Filter head between a funnel and a receiving flask. It supports the filter disc, drains it, and connects the vacuum. Datum: the plane of the flask socket's mouth, heights upward on the axis.

- Flask cone: 40 mm at 0, 36.5 mm at 35 mm. Its rim ends at 38 mm.
- Funnel: flat flange 58 mm across, bore 38 mm, facing down at 135 mm onto a 47 mm disc.
- Porous glass disc, 40 × 5 mm, under the filter. It ends flush with the seat after 0.3 mm is lapped off.
- Drip tube on the axis: 10 mm, widening to 16 mm between 77 and 81 mm. Liquid must pass only through it. Its outlet is 4 to 10 mm up, and suction must be taken at least 30 mm higher.
- Clamp fork, 47.5 mm gap: pushes up with 53 N at 23.75 mm radius, 7.4 mm below the seat, on a face sloping 20°. Space below 110 mm is free.
- Vacuum hose, 8 mm bore.
- 1 bar from outside; solvents; steam at 121 °C. Only glass may be wetted.
- 5,000 a year.

Everything lies on one axis except the hose connection, so I tool the body from borosilicate tube on the glass lathe. All fusing comes before a single anneal, and the socket and seat are ground last.

The neck is 44 mm outside, which clears the fork by 1.75 mm a side. Between cap and cup the body draws in to a 22 mm waist, whose bore meets the drip tube's 16 mm flare and separates liquid from air. The cup opens to 38 mm and leaves a 1 mm ledge for the porous disc.

The wall is 2.5 mm at the cap and 3 mm at the cup. At the cap, vacuum gives 0.1 × 22 / 2.5 = 0.9 MPa of compression. The socket's mouth has a 49 mm bead and a short lead-in.

The side arm leaves at 55 mm, well above the outlet. It has a flared root, a 5 mm bore and three crests of about 9.5 mm that stretch the hose by a fifth.

CAD program (build123d, mm):

```python
"""Base."""

from math import radians, tan
from build123d import *

JOINT_D, JOINT_L, JOINT_TAPER = 40, 35, 0.1
JOINT_Z = 194  # the socket's mouth above the bench
LEAD_IN = 0.7  # at the socket's mouth
JOINT_R, JOINT_TOP_R = JOINT_D / 2, (JOINT_D - JOINT_TAPER * JOINT_L) / 2
POUR_RIM = 3  # unground, above the cone
SEAT_Z = 329
FLANGE_D, FLANGE_EDGE, FLANGE_BACK = 58, 5.5, 20
NECK_D, OPEN_D = 44, 38
FRIT_D, FRIT_T = 40, 5  # as bought
LAPPED = 0.3  # is ground and lapped off the frit and the base's flange together, after they are fused
BASE_H = SEAT_Z - JOINT_Z
BASE_WALL = 2.5
BEAD_D, BEAD_H, SKIRT_D = 49, 6, 46
DOME_Z, DOME_R, WAIST_Z, WAIST_D, WAIST_H, CUP_Z, CUP_R = 65, 24, 79, 22, 10, 98, 10
SEAL_D, SEAL_Z, SEAL_H = 16, 77, 4  # ring seal: the drip tube's flare, fused all round to the waist's wall
ARM_Z, ARM_END, ARM_D, ARM_ROOT_D = 55, 59, 8.6, 18
ARM_BORE = 5
BARB_D, BARB_PITCH, BARBS = 9.6, 6, 3  # for vacuum hose of 8 mm bore


def outline(points):
    """A face through corners (x, y), or (x, y, radius) where they are rounded."""
    with BuildSketch() as sketch:
        with BuildLine():
            Polyline([p[:2] for p in points], close=True)
        make_face()
        for x, y, radius in (p for p in points if len(p) == 3):
            fillet(sketch.vertices().sort_by_distance((x, y))[0], radius)
    return sketch.sketch


def closed(profile):
    """A profile of (r, z), taken to the axis at both ends."""
    return [(0, profile[0][1]), *profile, (0, profile[-1][1])]


def flange_back(r):
    """Height of a flange's sloping back over its face."""
    return FLANGE_EDGE + (FLANGE_D / 2 - r) * tan(radians(FLANGE_BACK))


def joint_r(height):
    """Radius of the ground joint, so far above the socket's mouth."""
    return JOINT_R - JOINT_TAPER * height / 2


def base_profiles(stock=0, lap=0):
    """Outside and room of the base; stock is left in the socket for grinding, lap on the flange."""
    neck, waist, flange, top, wall = NECK_D / 2, WAIST_D / 2, FLANGE_D / 2, BASE_H + lap, BASE_WALL
    seal, ledge = SEAL_D / 2, BASE_H + LAPPED - FRIT_T
    outer = [(BEAD_D / 2, 0, 2.5), (BEAD_D / 2, BEAD_H - 1, 2), (SKIRT_D / 2, BEAD_H + 1, 2), (neck, JOINT_L + POUR_RIM),
             (neck, DOME_Z, DOME_R), (waist, WAIST_Z, 4), (waist, WAIST_Z + WAIST_H, 3), (neck, CUP_Z, CUP_R),
             (neck, BASE_H - flange_back(neck), 2), (flange, BASE_H - FLANGE_EDGE, 2), (flange, top, 1)]
    socket = [(JOINT_R + LEAD_IN + 1, -1), (joint_r(LEAD_IN + stock) - stock, LEAD_IN + stock), (JOINT_TOP_R - stock, JOINT_L)]
    dome = [(neck - wall, JOINT_L + 4, 5), (neck - wall, DOME_Z - 1, DOME_R - wall), (seal + 1, SEAL_Z, 2), (seal, SEAL_Z)]
    cup = [(seal, SEAL_Z + SEAL_H), (waist - wall, SEAL_Z + SEAL_H + 1, 4), (waist - wall, WAIST_Z + WAIST_H + 1, 5), (OPEN_D / 2, CUP_Z + 1, CUP_R - wall)]
    frit_seat = [(OPEN_D / 2, ledge), (FRIT_D / 2, ledge), (FRIT_D / 2, top + 1)]
    return closed(outer), closed(socket + dome + cup + frit_seat)


def arm_profiles():
    """Outside and bore of the side arm, along it from the base's axis."""
    neck = NECK_D / 2
    outer = [(ARM_ROOT_D / 2, neck - 4), (ARM_D / 2, neck + 5, 10)]
    for k in range(BARBS, 0, -1):
        outer += [(ARM_D / 2, ARM_END - k * BARB_PITCH), (BARB_D / 2, ARM_END - k * BARB_PITCH + 1.2, 1)]
    bore = [(ARM_ROOT_D / 2 - 2, neck - 5), (ARM_BORE / 2, neck + 4, 12), (ARM_BORE / 2, ARM_END + 1)]
    return closed(outer + [(ARM_D / 2 - 0.3, ARM_END, 0.8)]), closed(bore)


(outer, room), (arm, arm_bore) = base_profiles(), arm_profiles()
arm_plane = Plane((0, 0, ARM_Z), x_dir=(0, 1, 0), z_dir=(0, 0, -1))
arm_axis = Axis(arm_plane.origin, arm_plane.y_dir)
with BuildPart() as base:
    with BuildSketch(Plane.XZ):
        add(outline(outer))
    revolve(axis=Axis.Z)
    with BuildSketch(arm_plane):
        add(outline(arm))
    revolve(axis=arm_axis)
    with BuildSketch(Plane.XZ):
        add(outline(room))
    revolve(axis=Axis.Z, mode=Mode.SUBTRACT)
    with BuildSketch(arm_plane):
        add(outline(arm_bore))
    revolve(axis=arm_axis, mode=Mode.SUBTRACT)

result = base.part
```
